This bracket stops a swivelling arm at its downward position and carries the parts that steady and sense it. Datum: swivel axis x = y = 0, base face z = 0.

It mounts on a steel guide plate's edge at x = 44.5 (z 0 to 22), with M6 threads at y = 39 and 63 and a 5 mm dowel, 8 mm proud, at y = 51, all at z = 11. The guide turns on the base, so don't touch the base.

It carries:
- a stop pin, 6 mm shank, 12.5 mm head, seated at y = 74.5, x = 29, z = 58.5, taking 140 N towards −y;
- an M12 × 30 ball plunger along −x, nose at x = 30.7, y = 43.5, z = 68, pushing 100 N;
- a 15 mm wide switch rail on z = 77.5, centred on x = 47, with an M4 screw at y = 68.

A lever sweeps out to x = 40 between z = 33 and 43.5. The arm's crossbar comes down to y = 76.5. Between z = 62 and 80 the arm's head, which the plunger steadies, swings in from −x within 58.5 mm of the swivel axis and stops at x = 30.5. Dry hall, 300 a year.

Three parts have to sit in fixed places relative to one dowelled face, so I mill the bracket from a single block of 6061 and anodise it.

The foot is 18 mm thick and stays at x = 44.5 or beyond, which clears the lever. Above z = 48.5 the block widens inwards to x = 37 to give the plunger its thread, and a lug reaches on to x = 22 to hold the stop pin. The foot starts 0.5 mm above the base, so it slides along when the guide is turned.

The stop force acts 47.5 mm above the screws: 140 × 47.5 = 6.7 N m. Over their 24 mm spacing that is about 280 N a screw, which the grip of an M6 holds easily. The dowel fixes the position but not the angle: the screws have 0.3 mm of play 12 mm away from it, enough to tilt the bracket 1.4° and bring the foot's corner, 23.5 mm out, 0.6 mm down onto the base. So tighten the screws with a 0.5 mm feeler strip under the whole foot, then draw it out.

The thin spot is beside the plunger: from y = 43.5 to the notch at y = 36, less 6 mm of thread radius, leaves 1.5 mm of wall. I accept it, since the plunger pushes along its own axis.

The model, in FreeCAD:

```python
"""Upper bracket."""

import math

import FreeCAD as App
import Part
from FreeCAD import Vector

BREAK = 0.5
CAM_T = 22
WING_U = 44.5
WING_LOW = 27.5
BRACKET_U, BRACKET_TOP, BRACKET_GAP = 62.5, 74.5, 0.5
BLOCK_U, BLOCK_W, FOOT_W, NOTCH_V, NOTCH_BEVEL = 37, 48.5, 52.5, 36, 4
LUG_U, LUG_V, LUG_NOSE_W, LUG_W, LUG_BEVEL_U = 22, 58, 67, 80, 38
BRACKET_SCREWS = (39, 63)
BRACKET_DOWEL = 51
BRACKET_SINK_D = 11
BRACKET_SINK = 6.5
DOWEL_SLIP_D = 5.02
DOWEL_DEPTH = 9
STOP_SHANK = 6
STOP_DEPTH = 6.6
PLUNGER_V = 43.5
PLUNGER_W = 68
SENSOR_U = 47
SENSOR_W = 77.5
SENSOR_SCREW_V = 68
SENSOR_THREAD = 10
SENSOR_WIDE = 15
SENSOR_SHOULDER = SENSOR_U - SENSOR_WIDE / 2 - 0.2
ABSORBER_V = 29
ABSORBER_W = 58.5
PITCH = {3: 0.5, 4: 0.7, 5: 0.8, 6: 1, 8: 1.25, 10: 1, 12: 1.75}  # M10 is fine
CLEAR = {3: 3.4, 4: 4.5, 5: 5.5, 6: 6.6}
RUN_OUT = 2.5  # pitches of tap drill under a blind thread


def prism(points, along):
    """The solid of a closed outline, extruded by a vector."""
    return Part.Face(Part.makePolygon(points + points[:1])).extrude(along)


def drilled(at, out, d, depth, lead=0.0):
    """A hole into a face that looks along out, ending in the drill's point."""
    down = out * -1
    hole = Part.makeCylinder(d / 2, depth, at, down)
    hole = hole.fuse(Part.makeCone(d / 2, 0, d / 2 * math.tan(math.radians(20)), at + down * depth, down))
    if lead:
        hole = hole.fuse(Part.makeCone(d / 2 + lead, d / 2, lead, at, down))
    return hole


def tapped(at, out, d, depth):
    """A thread into a face that looks along out, with the tap drill's run-out."""
    core, end = d - PITCH[d], depth + RUN_OUT * PITCH[d]
    return drilled(at, out, core, end).fuse(Part.makeCylinder(d / 2, depth, at, out * -1))


def sunk(at, out, d, sink_d, sink, depth):
    """A counterbored hole into a face that looks along out."""
    down = out * -1
    return Part.makeCylinder(d / 2, depth, at, down).fuse(Part.makeCylinder(sink_d / 2, sink, at, down))


wing = Part.makeBox(BRACKET_U - WING_U, BRACKET_TOP - WING_LOW, BLOCK_W - BRACKET_GAP,
                    Vector(WING_U, WING_LOW, BRACKET_GAP))
block = prism([Vector(BLOCK_U, v, w) for v, w in (
    (WING_LOW, BLOCK_W), (BRACKET_TOP, BLOCK_W), (BRACKET_TOP, SENSOR_W), (NOTCH_V + NOTCH_BEVEL, SENSOR_W),
    (NOTCH_V, SENSOR_W - NOTCH_BEVEL), (NOTCH_V, FOOT_W), (WING_LOW, FOOT_W))],
    Vector(BRACKET_U - BLOCK_U, 0, 0))
lug = prism([Vector(u, BRACKET_TOP, w) for u, w in (
    (LUG_U, BLOCK_W), (SENSOR_SHOULDER, BLOCK_W), (SENSOR_SHOULDER, LUG_W), (LUG_BEVEL_U, LUG_W), (LUG_U, LUG_NOSE_W))],
    Vector(0, LUG_V - BRACKET_TOP, 0))
bracket = wing.fuse(block).fuse(lug).removeSplitter()

holes = [sunk(Vector(BRACKET_U, v, CAM_T / 2), Vector(1, 0, 0), CLEAR[6], BRACKET_SINK_D, BRACKET_SINK, BRACKET_U - WING_U)
         for v in BRACKET_SCREWS]
holes.append(drilled(Vector(WING_U, BRACKET_DOWEL, CAM_T / 2), Vector(-1, 0, 0), DOWEL_SLIP_D, DOWEL_DEPTH))
holes.append(drilled(Vector(BRACKET_U, PLUNGER_V, PLUNGER_W), Vector(1, 0, 0), 12, BRACKET_U - BLOCK_U))
holes.append(drilled(Vector(ABSORBER_V, BRACKET_TOP, ABSORBER_W), Vector(0, 1, 0), STOP_SHANK, STOP_DEPTH, BREAK))
holes.append(tapped(Vector(SENSOR_U, SENSOR_SCREW_V, SENSOR_W), Vector(0, 0, 1), 4, SENSOR_THREAD))
for hole in holes:
    bracket = bracket.cut(hole.removeSplitter())

result = bracket
Part.show(result)
```
